- Top end of the steering shaft in a hand-pushed machine: it runs in the upper bearing and carries the tiller.
- Datum: the upper end of the shaft's tube, z = 0, z upward. The tube is 35 outside with a 5 wall, and the stub is joined to it for good.
- Taper roller bearing, 40 bore: z = 46 to 65, slid on from above.
- Above it a loose sleeve of 40.1 bore up to z = 85, then two M40 × 1.5 lock nuts up to z = 103, which set the bearings.
- Tiller hub: 30 bore, rests at z = 115, with a keyway for an 8 × 7 × 36 key.
- The lower bearing, also 40 bore, must pass down over the whole stub.
- Two 6 mm air tubes run down through the middle.
- Loads: 60 N·m from the tiller, 0.4 kN sideways at the bearing.
- 20 a year.

Every size here follows from one rule: nothing may be thicker than 40, because the lower bearing slides down over it. So the stub steps 35, 40, 36 and 30 from bottom to top, with no collar. The lock nuts do the holding instead.

It is turned from S355, which welds to the tube. A spigot 24.7 across and 40 long centres it in the tube's 25 bore, and a 4 mm bevel makes room for the weld. The 40 journal is ground between centres after welding, so it runs true whatever the weld has pulled.

The shoulder at z = 115 carries the tiller hub on a seat of 29.96, which reaches to z = 158. The keyseat is 4 deep. At 60 N·m the key pushes with 60 / 0.015 = 4 kN. Of its 7 mm of height 3 stand in the hub, so it bears on about 3 × 28 mm of its side: 48 MPa, which S355 carries easily.

A 16 mm bore passes both air tubes and leaves 3 mm of steel under the keyseat.

The part in CadQuery (millimetres):

```python
"""Upper stub."""

import math
import cadquery as cq

COLUMN_TOP = 1290
BIG_BEARING = (40, 68, 19, 14.5)
CUP_SEAT = 26
TOP_CONE_Z = COLUMN_TOP + CUP_SEAT + BIG_BEARING[2]
STUB_THREAD = 40
STUB_THREAD_Z = TOP_CONE_Z + 41
SHAFT_TOP = 1270
SHAFT_D = 35
SHAFT_WALL = 5
STUB_SPIGOT_R, STUB_SPIGOT_L, WELD_BEVEL, JOURNAL_L, JOURNAL_LEAD = SHAFT_D / 2 - SHAFT_WALL - 0.15, 40, 4, 22, 6
TILLER_Z = 1385
TILLER_BORE = 30
STUB_TOP = 1428
KEY_Z = 1406
KEY_L = 36
KEY_W = 8
KEY_SEAT = 4
UPPER_STUB = [(8, SHAFT_TOP - STUB_SPIGOT_L), (STUB_SPIGOT_R, SHAFT_TOP - STUB_SPIGOT_L, 1), (STUB_SPIGOT_R, SHAFT_TOP), (SHAFT_D / 2, SHAFT_TOP, WELD_BEVEL), (SHAFT_D / 2, TOP_CONE_Z - JOURNAL_L - JOURNAL_LEAD),
              (STUB_THREAD / 2, TOP_CONE_Z - JOURNAL_L), (STUB_THREAD / 2, STUB_THREAD_Z, 1), (18, STUB_THREAD_Z), (18, TILLER_Z), (14.98, TILLER_Z), (14.98, STUB_TOP, 1), (8, STUB_TOP)]


def chamfered(profile):
    """The points of a turned profile whose corners are (radius, z) or (radius, z, chamfer)."""
    points = []
    for before, corner, after in zip(profile[-1:] + profile, profile, profile[1:] + profile[:1]):
        for other in (before, after) if len(corner) == 3 else (None,):
            share = corner[2] / math.dist(corner[:2], other[:2]) if other else 0
            points.append(tuple(corner[k] + share * ((other or corner)[k] - corner[k]) for k in (0, 1)))
    return points


stub = (
    cq.Workplane("XZ")
    .polyline(chamfered(UPPER_STUB))
    .close()
    .revolve(360, (0, 0, 0), (0, 1, 0))
    .translate((0, 0, -SHAFT_TOP))
)

# keyseat to DIN 6885
keyseat = (
    cq.Workplane(cq.Plane(origin=(TILLER_BORE / 2 - KEY_SEAT, 0, KEY_Z - SHAFT_TOP), xDir=(0, 0, 1), normal=(1, 0, 0)))
    .slot2D(KEY_L, KEY_W)
    .extrude(5)
)

result = stub.cut(keyseat)
```
